A sliding column on a winding machine gets its cables and air from above, over a fixed beam. This part is the upright that holds the overhead cable arm.

Requirements, measured from the column's front face and its top:
- The column is 200 mm deep, and the upright fixes to its flat right-hand side, below the top.
- The arm is a level tube, 100 wide and 60 high. Its underside lies 295 above the column's top.
- Cables drop from a 40 mm hole in that underside, 234 behind the column's front face, and must run down inside the upright: one of 12 mm and three of 10 mm.
- Arm and cables weigh about 10 kg, centred 250 mm behind the upright's top.
- Twelve are needed a year, for an indoor shop with resin vapour.

The hole that feeds the cables is 34 mm behind the column's back face. A vertical upright 60 mm deep under it would miss the column's side altogether, so this one leans back by 18°. Its foot then sits 70 mm behind the column's front and overlaps the side by 205 mm of height, enough to weld.

It is a piece of 100 × 60 × 4 hollow section in S355, sawn to about 526 mm along its centreline. The foot is cut square and the top at 18°, so that the arm lies level on it and is welded all round. Width matches the arm.

The inside, 92 × 52, takes the four lines with room to draw them through. Where they leave to hang straight down, they turn 18° over the foot's inner edge, and a bare saw cut there would chafe their sheaths. They need a rounding of at least 1 mm, so the edge is drawn with 2 mm all round, which leaves room for uneven filing by hand. It is rounded before the upright is painted. Strength hardly matters: at the column's top, where the upright is loaded most, the lean adds 96 mm to the lever, and 10 kg at 346 mm is 34 N m, about 1.5 MPa in this section. Paint protects the outside.

CAD program (CadQuery, mm):

```python
"""Cable mast, drawn upright: z runs along it from the middle of its foot, and y points to the column's back.

MAST_Z gives the heights of its foot and top over the floor; the column's top is at 3495.
"""

import math
import cadquery as cq

MAST = (100, 60, 4)
MAST_Z = (3290, 3790)
MAST_LEAN = 18
MAST_EDGE = 2  # rounding of the foot's inner edge, where the cables turn to hang straight down


def hollow_section(wide, high, wall, radius, length):
    outer = cq.Workplane("XY").rect(wide, high).extrude(length).edges("|Z").fillet(radius)
    inner = (
        cq.Workplane("XY")
        .rect(wide - 2 * wall, high - 2 * wall)
        .extrude(length)
        .edges("|Z")
        .fillet(radius - wall)
    )
    return outer.cut(inner)


MAST_LONG = (MAST_Z[1] - MAST_Z[0]) / math.cos(math.radians(MAST_LEAN))

lean = math.radians(MAST_LEAN)
top = cq.Plane(origin=(0, 0, MAST_LONG), xDir=(1, 0, 0), normal=(0, -math.sin(lean), math.cos(lean)))

mast = hollow_section(*MAST, 2 * MAST[2], MAST_LONG + 30)
mast = mast.cut(cq.Workplane(top).rect(200, 200).extrude(100))

foot_edges = mast.faces("<Z").val().innerWires()[0].Edges()
result = mast.newObject(foot_edges).fillet(MAST_EDGE)
```
